Each end of an aircraft's landing skids needs a closed nose that slides over grass and keeps dirt out. The skid is an aluminium tube, 16 mm outside and 14 mm inside, with its axis 14 mm above flat ground. Nothing lies beyond its end. If the nose comes down on a stone, it may take the whole hard-landing load of one skid, 150 N across the tube. The crew should see the ends easily against grass. It gets wet and muddy; 240 are needed a year.

ABS rod turned to shape suits 240 a year: it needs no mould, resists wet and knocks, and comes coloured through. Red rod keeps its colour when scratched.

A plug of Ø13.8 × 12 mm enters the tube with 0.1 mm all round for adhesive. A 0.8 mm chamfer leads it in. The shoulder is Ø16 mm, flush with the tube, so no edge catches in grass. After 5 mm of straight body the nose tapers to Ø13 mm over the next 20 mm and ends in a 2.5 mm chamfer.

The worst load acts at the far end, 25 mm from the tube's mouth. There the plug sees 150 × 25 / 258 = 15 MPa, well below the strength of ABS.

CAD program (CadQuery, mm):

```python
"""Skid tip."""

import math

import cadquery as cq

SKID_D = 16
TIP_L, TIP_NOSE, TIP_PLUG = 25, 13, (13.8, 12)

plug, length = TIP_PLUG
plug_chamfer, nose_chamfer = 0.8, 2.5

# the nose chamfer is measured along the tapered side
taper_r, taper_l = (SKID_D - TIP_NOSE) / 2, TIP_L - TIP_L / 5
t = nose_chamfer / math.hypot(taper_r, taper_l)

result = (
    cq.Workplane("XZ")
    .polyline([
        (0, -length),
        (plug / 2 - plug_chamfer, -length),
        (plug / 2, -length + plug_chamfer),
        (plug / 2, 0),
        (SKID_D / 2, 0),
        (SKID_D / 2, TIP_L / 5),
        (TIP_NOSE / 2 + t * taper_r, TIP_L - t * taper_l),
        (TIP_NOSE / 2 - nose_chamfer, TIP_L),
        (0, TIP_L),
    ])
    .close()
    .revolve(360, (0, 0, 0), (0, 1, 0))
)
```
